- Stands at each corner under the plate of a lifting module and passes the module's weight to the vehicle below.
- Above: a 6 mm steel plate with a 14 mm hole, its underside 58 mm over the seat.
- Below: a steel post, 35 mm across, with a pilot 16 mm across and 12 mm high, threaded M10. One long M10 screw runs from the plate down into it.
- The two welded frames may be up to 1.5 mm out of line with each other in any direction.
- Ribs, 4 mm thick, meet it from two sides at right angles and are welded to it.
- Load: about 2.6 kN down in a hard stop, plus the screw's clamping force. The whole vehicle is also hoisted by these corners.
- Yearly need: 600.

What this piece needs is a square end, a through hole and enough wall to weld to. Thick-walled S235 tube gives all that with one saw cut to 58 mm.

The outside is 35 mm, the same as the post, so the load goes straight down into it. The bore is 19 mm: the 16 mm pilot plus 1.5 mm all round. The frames can therefore be shifted until all four screws start.

The ring has 679 mm² of section. At 2.6 kN that is 4 MPa, so the 8 mm wall is there for welding the ribs and for the screw's clamping force, not for the weight.

The model, in OpenSCAD:

```openscad
// Corner boss.

$fn = 96;

POST_D = 35;
RIB_H = 58;
CORNER_BORE = 19;
eps = 0.01;

difference() {
    cylinder(d = POST_D, h = RIB_H);
    translate([0, 0, -eps])
        cylinder(d = CORNER_BORE, h = RIB_H + 2 * eps);
}
```
